- Gives a tape reel its seat on the take-up shaft and turns it by one of the key slots in its hub.
- Datum: the seat, which is the flange's front face.
- Shaft: 12.66 mm, with a 16 mm shoulder 8 mm behind the datum. Between them one side has a flat, 0.5 mm deep.
- The fixed arm behind begins 9.3 mm from the datum.
- Reel: bore 13 mm. Its key slots are at least 1.5 mm wide and reach out to a 20.2 mm circle.
- A bought hardened pin does the driving. Its shank is 2 mm across and 8 mm long, its tip 1.4 mm across and 4 mm long.
- Torque is limited to 0.5 N m.
- The flange comes off the shaft for service. Yearly need: 150.

Reel and shaft leave little freedom in length: the flange is 8 mm thick, from the shaft's shoulder to the reel's seat. That keeps 1.3 mm to the fixed arm.

It is a plain disc of 45 mm, turned from 6061. The 12.7 mm bore slides on the shaft with 0.04 mm of play, and a short lead-in at both mouths helps it on.

The pin sits 8.75 mm from the axis. Its tip then covers radii from 8.05 to 9.45 mm, inside a slot that runs from 6.5 to 10.1 mm. At 0.5 N m it pushes with 0.5 / 0.00875 = 57 N. The hole is 1.98 mm and goes right through, so the pin is pressed in over its full 8 mm and can be driven out when worn.

An M4 thread runs in from the rim at mid-thickness, for a set screw on the shaft's flat. It lies 90° from the pin, because in line the two holes would cross.

CAD program (build123d, mm):

```python
"""Drive flange. Its pin enters a key slot of the reel."""

from build123d import *

UP = (0, 0, 1)
DOWN = (0, 0, -1)
BACK = (0, 1, 0)
RIGHT = (1, 0, 0)
CUT = Mode.SUBTRACT
LEAD_IN = 0.5
PRESS = 0.02
ARBOR_D = 12.7
DRIVE_FLANGE_D = 45
DRIVE_FLANGE_T = 8
DRIVE_PIN_R = 8.75
DRIVE_PIN_D = 2


def at(point, way=UP, spin=0):
    """A place whose z points along way; where way is level, its y points up."""
    across = RIGHT if abs(way[2]) > 0.999 else Vector(UP).cross(Vector(way))
    return Location(Plane(point, across, way)) * Rot(0, 0, spin)


def bosses(d, points, way, length, mode=Mode.ADD):
    with Locations(*[at(p, way) for p in points]):
        Cylinder(d / 2, length, align=(Align.CENTER, Align.CENTER, Align.MIN), mode=mode)


def holes(d, points, way, depth):
    """Drilled, reamed or, at a thread's major diameter, tapped holes."""
    bosses(d, points, way, depth, CUT)


def turned(start, *steps, bore=0, edge=0, lead=0):
    """A stepped round body along z from start; each step is (diameter, z of its end). edge chamfers both ends, lead both mouths of the bore."""
    outline, z = [(bore / 2 + lead, start)], start
    for d, end in steps:
        outline += [(d / 2, z), (d / 2, end)]
        z = end
    if edge:
        first, last = steps[0][0] / 2, steps[-1][0] / 2
        outline[1:2] = [(first - edge, start), (first, start + edge)]
        outline[-1:] = [(last, z - edge), (last - edge, z)]
    with BuildSketch(Plane.XZ, mode=Mode.PRIVATE) as section:
        Polygon(*outline, (bore / 2 + lead, z), *([(bore / 2, z - lead), (bore / 2, start + lead)] if lead else []), align=None)
    revolve(section.sketch, Axis.Z)


with BuildPart() as flange:
    turned(-DRIVE_FLANGE_T, (DRIVE_FLANGE_D, 0), bore=ARBOR_D, edge=1, lead=LEAD_IN)
    holes(4, [(0, 0, -DRIVE_FLANGE_T / 2)], BACK, DRIVE_FLANGE_D)
    holes(DRIVE_PIN_D - PRESS, [(DRIVE_PIN_R, 0, 0)], DOWN, DRIVE_FLANGE_T)

result = flange.part
```
